- Clamps a finger module, hanging under a slotted plate, at any place along the slot.
- Datum: the plate's top face and the slot's centreline.
- The slot is 24.5 mm wide with 0.5 mm chamfers. The clamp comes up through it with the module, then turns 90° to lie across it.
- Posts beside the slot begin 17 mm from the centreline; the slack clamp must pass them even when skewed.
- Two M3 screws, 9.2 mm either side of the centreline, pull down into threads in the module. At 0.8 N m each pulls about 1,330 N.
- An air fitting of Ø10 stands up through the middle.
- It must hold against 17 N along the slot, acting 89 mm below the datum.
- Washed daily. 2,000 a year.

To pass the slot one way and bridge it the other, the clamp is 17 × 29.5 mm. It laps each rail by 2 mm inside the chamfer. With R3 corners its farthest point is 16 mm from its centre, so it clears the posts at any angle.

The screws' 2,670 N, with friction of 0.15 on two faces, resists about 800 N of sliding, far above 17 N. Bending decides the section. Each screw pulls 3.55 mm inside the rail's edge, giving 4,730 N mm. At the Ø10.5 fitting hole only 6.5 mm of width is left, 5 mm thick: 27 mm³, so about 175 MPa. Stainless 304 yields a little above 200 MPa, so the screw torque must be kept. Steel also bends a third as much as aluminium would.

The flat outline is laser-cut from 5 mm plate. Counterbores 3.1 mm deep then sink the screw heads, and the piece is blackened.

The part in build123d (millimetres):

```python
"""Fastening block. Bridges the slot and pinches both rails against the finger module's top; the module's key, which runs in the slot, ends 0.3 below it."""

from build123d import *

EDGE = 0.3  # broken edges and small lead-ins
M3_CLEAR = 3.4
M3_CBORE = 6
M3_CBORE_DEEP = 3.1
CLAMP = (17, 29.5, 3)  # fastening block
CLAMP_H = 5
LOCK_SCREW_Y = 9.2
FITTING_HOLE = 10.5


def level(part, z):
    """The flat faces at height z."""
    return part.faces().filter_by(Plane.XY).filter_by_position(Axis.Z, z - 0.01, z + 0.01)


def pair(y, z=0):
    return [(0, -y, z), (0, y, z)]


with BuildPart() as clamp:
    with BuildSketch():
        RectangleRounded(*CLAMP)
    extrude(amount=CLAMP_H)
    Hole(FITTING_HOLE / 2)
    chamfer(level(clamp, CLAMP_H).edges(), EDGE)
    with Locations(*pair(LOCK_SCREW_Y, CLAMP_H)):
        CounterBoreHole(M3_CLEAR / 2, M3_CBORE / 2, M3_CBORE_DEEP)

result = clamp.part
```
